Please design the cover that closes the rear of a servo motor over its feedback electronics. It comes off in the field when a battery is changed.

Datum is the housing's rear face and the shaft axis. That face is a cross, 79 mm wide and 82 high, with a top arm 52 wide and side arms 35 high. Its bore is 68 mm, 7 deep. Three M3 threads lie on a 79 mm circle at 22, 116 and 240 degrees, counted anticlockwise from the right as seen from behind the motor. A notch under each side takes a screwdriver. The battery and its wires reach 6.6 mm past the face, within a 58 mm circle. Cable clamps hang above, from 42 mm over the axis.

The joint must reach IP65 with a 1.5 mm O-ring and still open by hand. There is no load beyond handling. We need 12,000 a year.

The cover must clear a battery that stands out of the housing, seal round a 68 mm bore and come off without a puller.

I die cast it in A380: a 3 mm cross-shaped plate with a round cap 7 mm high. The ceiling inside is 7.6 mm past the joint, which leaves 1 mm over the battery. The cap tapers by 2° so that it leaves the die.

A turned spigot, 6 mm long, centres it. I give it 0.25 mm of play on diameter so that it cannot wedge when pried up from one side. The O-ring groove leaves 1.25 mm for the 1.5 mm cord: 17% squeeze, which keeps the pull low. About 1.6 mm of wall remains under the groove.

Three 3.4 mm holes match the threads; the screw heads sit on the flat plate outside the cap. Only the 5.6 mm head at 22 degrees laps 0.6 mm over the plate's rounded edge; it keeps about 90% of its seat, enough for a cover without load. The cap carries a shallow round recess, 18.5 mm across. Paint stops at the turned joint face, so the cover is earthed through it.

The model, in CadQuery:

```python
"""Rear cover."""

from math import cos, radians, sin
import cadquery as cq

SPIGOT_L, SPIGOT_PLAY = 6, 0.04
GROOVE_W = 2.1
GROOVE_DEPTH = 1.15
GROOVE_LAND = 2
COVER_PLAY, COVER_GROOVE_DEPTH = 0.25, 1.25  # the cover comes off for the cell: it can't wedge, and its ring is squeezed less
LEAD_IN = 0.5
CROSS_TOP = 53.8
CROSS_KNEE, CROSS_FOOT, CROSS_R = 32.5, 33, 5  # the recess's slope: its height at the top arm, its width at the side arm
COVER_BORE = 68
M3_HOLE = 3.4
COVER_T, COVER_W, COVER_H, COVER_TOP, COVER_SIDE = 3, 80, 81.4, 52.8, 35.4
CAP_D, CAP_H, CAP_R, CAP_DRAFT = 67.6, 7, 2, 2
CAP_RING_D, CAP_RING_DEPTH, CAP_DIMPLE_D = 18.5, 0.4, 2
CAP_ROOM_D, CAP_WALL = 61.5, 2.4
COVER_CIRCLE, COVER_ANGLES = 79, (22, 116, 240)


def polar(radius, angle):
    return radius * cos(radians(angle)), radius * sin(radians(angle))


def on_circle(diameter, angles):
    return [polar(diameter / 2, angle) for angle in angles]


def rounded_outline(corners):
    """A polygon through corners (x, y, radius)."""
    points = [c[:2] for c in corners]
    sketch = cq.Sketch().polygon([*points, points[0]])
    for x, y, radius in corners:
        if radius:
            sketch.reset().vertices(cq.selectors.NearestToPointSelector((x, y, 0))).fillet(radius)
    return sketch.reset()


def both_sides(half):
    return [*half, *[(-x, y, r) for x, y, r in reversed(half)]]


def all_quarters(quarter):
    upper = both_sides(quarter)
    return [*upper, *[(-x, -y, r) for x, y, r in upper]]


def revolved(points):
    """The solid revolved about z, from points (diameter, z)."""
    return (
        cq.Workplane("XZ")
        .polyline([(d / 2, z) for d, z in points])
        .close()
        .revolve(360, (0, 0, 0), (0, 1, 0))
    )


def cross_outline(width, height, top, side):
    """The plate's cross, with a sloping recess at each corner."""
    shrink = (CROSS_TOP - top) / 2
    return rounded_outline(all_quarters([(width / 2, side / 2, 1.5), (CROSS_FOOT - shrink, side / 2, CROSS_R),
                                         (top / 2, CROSS_KNEE, CROSS_R), (top / 2, height / 2, 1.5)]))


def spigot_points(bore, root, way, play=SPIGOT_PLAY, depth=GROOVE_DEPTH):
    """A spigot's outside with its O-ring groove, from its root to its tip."""
    d, floor = bore - play, bore - 2 * depth
    steps = [(d, 0), (d, GROOVE_LAND), (floor, GROOVE_LAND), (floor, GROOVE_LAND + GROOVE_W), (d, GROOVE_LAND + GROOVE_W),
             (d, SPIGOT_L - LEAD_IN), (d - 2 * LEAD_IN, SPIGOT_L)]
    return [(dia, root + way * z) for dia, z in steps]


def cover_spigot_points():
    return spigot_points(COVER_BORE, 0, -1, COVER_PLAY, COVER_GROOVE_DEPTH)


def cap_room_points():
    top = COVER_T + CAP_H - CAP_WALL
    return [(0, -SPIGOT_L), (CAP_ROOM_D + 1, -SPIGOT_L), (CAP_ROOM_D, top - 1.5), (CAP_ROOM_D - 3, top), (0, top)]


top = COVER_T + CAP_H
floor = top - CAP_RING_DEPTH

cap = (
    cq.Workplane("XY")
    .workplane(offset=COVER_T)
    .circle(CAP_D / 2)
    .extrude(CAP_H, taper=CAP_DRAFT)
    .faces(">Z")
    .edges()
    .fillet(CAP_R)
)
plate = (
    cq.Workplane("XY")
    .placeSketch(cross_outline(COVER_W, COVER_H, COVER_TOP, COVER_SIDE))
    .extrude(COVER_T, taper=CAP_DRAFT)
)
holes = (
    cq.Workplane("XY")
    .pushPoints(on_circle(COVER_CIRCLE, COVER_ANGLES))
    .circle(M3_HOLE / 2)
    .extrude(COVER_T)
)

cover = (
    plate.union(cap)
    .faces(cq.selectors.NearestToPointSelector((0, 0, COVER_T)))
    .edges()
    .fillet(0.6)
    .union(revolved([(0, 0), *cover_spigot_points(), (0, -SPIGOT_L)]))
    .cut(revolved(cap_room_points()))
    .cut(revolved([(0, top), (CAP_RING_D, top), (CAP_RING_D - 0.6, floor), (CAP_DIMPLE_D, floor), (0, floor - 0.4)]))
    .cut(holes)
)

result = cover
```
